Pin wanted for the fixed end of a gas spring that balances a robot's arm. The spring pushes with 50 kN, and 58 kN after a fast stroke, while its eye swings up to 13° to either side.

Measure from the outer face of the first cheek. That cheek is 28 thick, then comes a gap of 108, then a second cheek of 28. A 50 H7 bore runs through the first cheek and ends blind at 154, in the second. The eye is 96 wide, bushed to 50, and centred in the gap.

The 10 mm of cheek beyond the bore's end has two clearance holes for M8 screws, 16 to either side of the axis, and a 16 mm hole in the middle for a grease gun. The pin must not turn or creep out, and the eye's bush must be greased in place. Dusty workshop; 200 a year.

With 58 kN spread over the eye and the cheeks as supports, the pin bends with about 1.2 kN m. A solid 50 mm section has a modulus of 12,270 mm³, so the stress is about 100 MPa. That leaves 42CrMo4 plenty in hand for shock.

Strength alone doesn't settle it, because the bush rubs on the pin. I turn it, harden the surface by induction and grind it to 49.96 mm, which always enters the honed bore.

It is a plain cylinder, 154 mm long, with no head. Two M8 threads in its end take the screws through the cheek, and these hold it both ways. An M6 thread between them takes a grease nipple. From there a 5 mm way runs down the axis to a 4 mm outlet, 101 mm from the first end and well inside the eye. Both ends have 1 mm chamfers for entry.

CAD program (CadQuery, mm):

```python
"""Rear pin."""

import math
import cadquery as cq

PLAY = 0.04
COARSE = {3: 0.5, 4: 0.7, 5: 0.8, 6: 1, 8: 1.25, 10: 1.5, 12: 1.75, 16: 2, 20: 2.5}
TAP_DRILL = {3: 2.5, 4: 3.3, 5: 4.2, 6: 5, 8: 6.8, 10: 8.5, 12: 10.2, 16: 14, 20: 17.5}
DRILL_POINT = 140

BALANCER_Y, FORK_GAP, CHEEK = 182, 108, 28
FORK_IN, FORK_OUT = BALANCER_Y - FORK_GAP / 2, BALANCER_Y + FORK_GAP / 2
PIN_D = 50
REAR_SCREWS = 16
REAR_PIN_FLOOR = FORK_OUT + 18


def drill_tip(d, point=DRILL_POINT):
    return d / 2 / math.tan(math.radians(point / 2))


def drilled(d, top, floor):
    """A drilled hole along Z, its full diameter down to the floor and the drill's point below."""
    profile = [(0, top), (d / 2, top), (d / 2, floor), (0, floor - drill_tip(d))]
    return cq.Workplane("XZ").polyline(profile).close().revolve(360, (0, 0), (0, 1))


REAR_PIN_LENGTH = REAR_PIN_FLOOR - FORK_IN + CHEEK
GREASE_WAY, GREASE_OUTLET = TAP_DRILL[6], CHEEK + FORK_GAP - 35  # to the eye's bush

pin = cq.Workplane("XY").circle((PIN_D - PLAY) / 2).extrude(REAR_PIN_LENGTH).faces("<Z or >Z").edges().chamfer(1)

# Screw threads
screw_drill = drilled(TAP_DRILL[8], REAR_PIN_LENGTH, REAR_PIN_LENGTH - 18 - 3 * COARSE[8])
pin = pin.cut(screw_drill.translate((0, -REAR_SCREWS, 0))).cut(screw_drill.translate((0, REAR_SCREWS, 0)))
top = cq.Workplane("XY", origin=(0, 0, REAR_PIN_LENGTH))
pin = pin.cut(top.pushPoints([(0, -REAR_SCREWS), (0, REAR_SCREWS)]).circle(8 / 2).extrude(-18))

# Nipple thread
pin = pin.cut(top.circle(6 / 2).extrude(-9))

# Grease way
pin = pin.cut(drilled(GREASE_WAY, REAR_PIN_LENGTH, GREASE_OUTLET - 3))

# Grease outlet
pin = pin.cut(cq.Workplane("YZ", origin=(0, 0, GREASE_OUTLET)).circle(4 / 2).extrude(-PIN_D / 2 - 0.5))

result = pin
```
